The fixed half of a 14 mm brushless motor needs a base that bolts to a drone's arm, carries the stator outside and holds the shaft bearings inside. With the arm's face as zero and the shaft as axis, four M2 screws come up through the arm on a 9 mm circle and reach 2.0 mm; the stator core, bore 5.04 mm, sits from 3.6 to 9.6 mm with windings down to 2.6 mm; the spinning ring starts at 2.4 mm; the bell's shim runs at 10.7 mm; and three 1.1 mm leads leave side by side on one side, up to 1.35 mm high. It holds two 4 mm bearings, 2 mm wide, under 1.5 N of thrust, 12 mN·m of torque and crash blows of 100 N, in a run of 20,000 a year.

Bearings and stator must share one axis, so I turn tube and flange from one bar of aluminium 7075, then mill and tap the feet.

The tube is 5 mm outside, which leaves 0.02 mm all round for adhesive in the core. A 5.8 mm shoulder sets the core's height at 3.6 mm. Each end is bored 3.99 mm for a light press on a 4 mm bearing, with 0.5 mm of wall at the top and at least 1.5 mm at the bottom, inside the flange, where the screw holes come closest. The 3.3 mm bore between them leaves a shoulder for each outer ring, and the bearing centres are 8.7 mm apart.

The flange is 2.2 mm high, 0.2 mm below the spinning ring. Its four feet are 4.8 mm wide and take the screws' 2 mm of thread. A crash pull of 100 N is 25 N a screw. Between the feet only a 0.6 mm rim remains, 1.6 mm above the arm, so the leads pass underneath.

The model, in FreeCAD:

```python
"""Motor base."""

import math
import FreeCAD as App
import Part
from FreeCAD import Vector

M2 = 2
MOTOR_PCD = 9
MOTOR_D, FLANGE_H, RIM_H, RIM_BORE, FOOT_W = 14, 2.2, 0.6, 12.4, 4.8
TUBE_D, TUBE_TOP, SEAT_D, STATOR_Z, TUBE_BORE = 5, 10.7, 5.8, 3.6, 3.3
BEARING_D = 4
BEARING_W = 2
BEARING_SEAT = BEARING_D - 0.01  # light press
WINDOW_R = 0.8
MOUTH_C = 0.1


def polar(radius, angle):
    return radius * math.cos(math.radians(angle)), radius * math.sin(math.radians(angle))


MOTOR_HOLES = [polar(MOTOR_PCD / 2, 45 + 90 * k) for k in range(4)]


def sectors(radius, height):
    """Four round-cornered sectors of a disc, between the feet."""
    corner = Vector(FOOT_W / 2, FOOT_W / 2, 0)
    sector = Part.makeCylinder(radius, height).common(Part.makeBox(radius, radius, height, corner))
    upright = [e for e in sector.Edges if e.BoundBox.ZLength > height / 2]
    sector = sector.makeFillet(WINDOW_R, upright)
    return [sector.rotated(Vector(0, 0, 0), Vector(0, 0, 1), 45 + 90 * k) for k in range(4)]


def base_windows():
    return sectors(RIM_BORE / 2, FLANGE_H)


def base_notches():
    """Under the rim, between the feet."""
    return sectors(MOTOR_D, FLANGE_H - RIM_H)


windows, notches = base_windows(), base_notches()

# half section: radius, height
section = [
    (BEARING_SEAT / 2 + MOUTH_C, 0),
    (MOTOR_D / 2, 0),
    (MOTOR_D / 2, FLANGE_H),
    (SEAT_D / 2, FLANGE_H),
    (SEAT_D / 2, STATOR_Z),
    (TUBE_D / 2, STATOR_Z),
    (TUBE_D / 2, TUBE_TOP - MOUTH_C),
    (TUBE_D / 2 - MOUTH_C, TUBE_TOP),
    (BEARING_SEAT / 2 + MOUTH_C, TUBE_TOP),
    (BEARING_SEAT / 2, TUBE_TOP - MOUTH_C),
    (BEARING_SEAT / 2, TUBE_TOP - BEARING_W),
    (TUBE_BORE / 2, TUBE_TOP - BEARING_W),
    (TUBE_BORE / 2, BEARING_W),
    (BEARING_SEAT / 2, BEARING_W),
    (BEARING_SEAT / 2, MOUTH_C),
]
points = [Vector(r, 0, z) for r, z in section]
profile = Part.Face(Part.makePolygon(points + points[:1]))
part = profile.revolve(Vector(0, 0, 0), Vector(0, 0, 1), 360)

for pocket in windows + notches:
    part = part.cut(pocket)
for x, y in MOTOR_HOLES:
    part = part.cut(Part.makeCylinder(M2 / 2, FLANGE_H + 2, Vector(x, y, -1)))

result = part.removeSplitter()
Part.show(result)
```
